- Closes the joint round a HEPA filter's seat plate, where it meets the four walls of its air box. Any leak here sends unfiltered air into a cleanroom air shower.
- The box measures 670 x 1038.8 mm inside. Datum: the seat plate's front face.
- The plate's edges are bent back with a 4 mm outside radius, and each corner has an open relief of 4 x 4 mm. The weldment is true to about a millimetre.
- All surfaces are powder-coated steel. The cabinet can lie on its back, so that the joint faces up.
- The filter's edge is 30 mm from the side walls and must stay free. The 2 mm feet of its guides come within 7.5 mm of those walls and may be covered.
- Pressure across the joint: up to 235 Pa. Air temperature: -5 to 45 °C.
- 600 joints a year.

The gap varies with the weldment, so a cut gasket would fit in some places and leak in others. Silicone gunned into the corner takes whatever shape it finds and stays elastic over the temperature range. I use a neutral-cure grade, because it gives off no acetic acid that could attack steel at a flaw in the paint. It goes in after coating, as powder doesn't stick to silicone.

The bead is a fillet round the whole seat. Its foot is 10 mm wide: 4 mm bridge the plate's rounded edge or corner relief, and 6 mm bond to the flat. It climbs 8 mm up the wall and thins to 2 mm there. At the sides 20 mm remain to the filter.

The section is (10 + 2) / 2 x 8 = 48 mm². Over 3.4 m that makes about 160 ml, or roughly half a 310 ml cartridge for each seat.

The model, in CadQuery:

```python
"""Seat sealant. Run in with the cabinet on its back. It shuts the seat's laps and corner reliefs, by which air would pass the filter."""

import cadquery as cq

SHEET = 1.2  # cabinets, base, roof and wall panels
DECK_Z, PLENUM_TOP_Z, PLENUM_W = 600, 1640, 670
PLENUM_H = PLENUM_TOP_Z - DECK_Z - SHEET
BEAD, BEAD_TOP = 10, 2  # silicone fillet round the seat

# the opening flares at 45 degrees from the foot of the bead
opening = (
    cq.Workplane("XY")
    .rect(PLENUM_W, PLENUM_H)
    .extrude(2 * BEAD)
    .edges("|Z")
    .fillet(BEAD + BEAD_TOP)
    .faces("<Z")
    .edges()
    .chamfer(BEAD)
)

result = (
    cq.Workplane("XY")
    .rect(PLENUM_W, PLENUM_H)
    .extrude(BEAD - BEAD_TOP)
    .cut(opening)
)
```
